Copper coils are wound tightly over both ends of a motor's core, and they mustn't touch the core or the shaft. One design should serve both ends. The winding may reach 155 C.

Take the core's end face as z = 0. The core is 24 mm across, with a 4 mm bore and seven teeth 2.5 mm wide. The slots between them start 4.7 mm from the axis and open outward through 1.6 mm mouths; keep them clear. Paper liners keep the wire off the slots' walls, and reach out to z 1. The magnets' circle is 24.8 mm. The shaft is knurled to 4.03 mm. The end turns pile up to z 6.8.

At one end the commutator sits at z 7.5, and it has to be held at a set angle to the slots. It has a nib 1.2 mm wide that reaches 0.7 mm toward the core, from 2.1 to 3.1 mm radius. At the other end a thrust washer bears at z 7.5. That's 20,000 pieces a year.

At 155 C, under tight wire, a common nylon would soften and creep. PPS with 40% glass stays stiff there, and it moulds well in thin sections.

The piece is a star 1 mm thick with the same teeth and slots as the core, so it covers the metal and leaves the slots open. It is 23.6 mm across, 0.2 mm inside the core's edge all round, and so can't reach the magnets.

A hub keeps the end turns off the shaft. It is about 6.3 mm across with a wall of 1.1 mm, and tapers by 0.6 degrees to leave the mould. It ends at z 7.5, where it spaces the commutator or takes the washer. The 4 mm bore presses on the knurl, with a chamfer at the core's side.

A notch 1.3 mm wide and 0.8 deep in the hub's end takes the commutator's nib with 0.1 mm of play. At the other end of the core it simply stays empty.

The model, in CadQuery:

```python
"""End insulator."""

from math import cos, radians, sin, tan
import cadquery as cq

LEAD_IN = 0.3
SHAFT_D = 4
SLOTS = 7
CORE_D = 24
TOOTH_W, TOOTH_FROM, TOOTH_TO, SLOT_MOUTH, SLOT_LIP_R, SLOT_CORNER = 2.5, 4.6, 10.5, 1.6, 10.95, 0.4
INSULATOR_T, INSULATOR_L, INSULATOR_HUB_D, INSULATOR_D = 1, 7.5, 6.2, 23.6
NIB_W, NIB_H, NIB_PLAY = 1.2, 0.7, 0.1  # keys the commutator to the insulator, and so times it to the slots
PLASTIC_DRAFT = 0.6


def slope(height, angle):
    return abs(height) * tan(radians(angle))


def slot_corners():
    """The two corners of a slot along one of its two teeth, on the +y side; the slot opens toward +x."""
    wall = TOOTH_W / 2
    turn = radians(180 / SLOTS)
    return [
        (along * cos(turn) + wall * sin(turn), along * sin(turn) - wall * cos(turn))
        for along in (TOOTH_FROM, TOOTH_TO)
    ]


def slot_outline():
    """A slot with its mouth, as (x, y)."""
    side = slot_corners() + [(SLOT_LIP_R, SLOT_MOUTH / 2), (CORE_D / 2 + 0.8, SLOT_MOUTH / 2)]
    return [(x, -y) for x, y in side] + side[::-1]


def nib(root, play=0):
    """The key that stands in front of the commutator, or with play its notch."""
    return (
        cq.Workplane("XY")
        .box(1 + 10 * play, NIB_W + play, NIB_H + play, centered=(False, True, False))
        .translate((SHAFT_D / 2 + 0.1 - 5 * play, 0, root - NIB_H - play))
    )


hub_r = (INSULATOR_HUB_D + 0.2) / 2
insulator = (
    cq.Workplane("XZ")
    .polyline([
        (SHAFT_D / 2 + LEAD_IN, 0),
        (INSULATOR_D / 2, 0),
        (INSULATOR_D / 2, INSULATOR_T),
        (hub_r, INSULATOR_T),
        (hub_r - slope(INSULATOR_L - INSULATOR_T, PLASTIC_DRAFT), INSULATOR_L),
        (SHAFT_D / 2, INSULATOR_L),
        (SHAFT_D / 2, LEAD_IN),
    ])
    .close()
    .revolve(360, (0, 0, 0), (0, 1, 0))
)

slot = (
    cq.Workplane("XY", origin=(0, 0, -1))
    .polyline(slot_outline())
    .close()
    .extrude(INSULATOR_T + 2)
    .edges("|Z")
    .edges("not >X")
    .fillet(SLOT_CORNER)
)
for i in range(SLOTS):
    insulator = insulator.cut(slot.rotate((0, 0, 0), (0, 0, 1), i * 360 / SLOTS))

result = insulator.cut(nib(INSULATOR_L, NIB_PLAY))
```
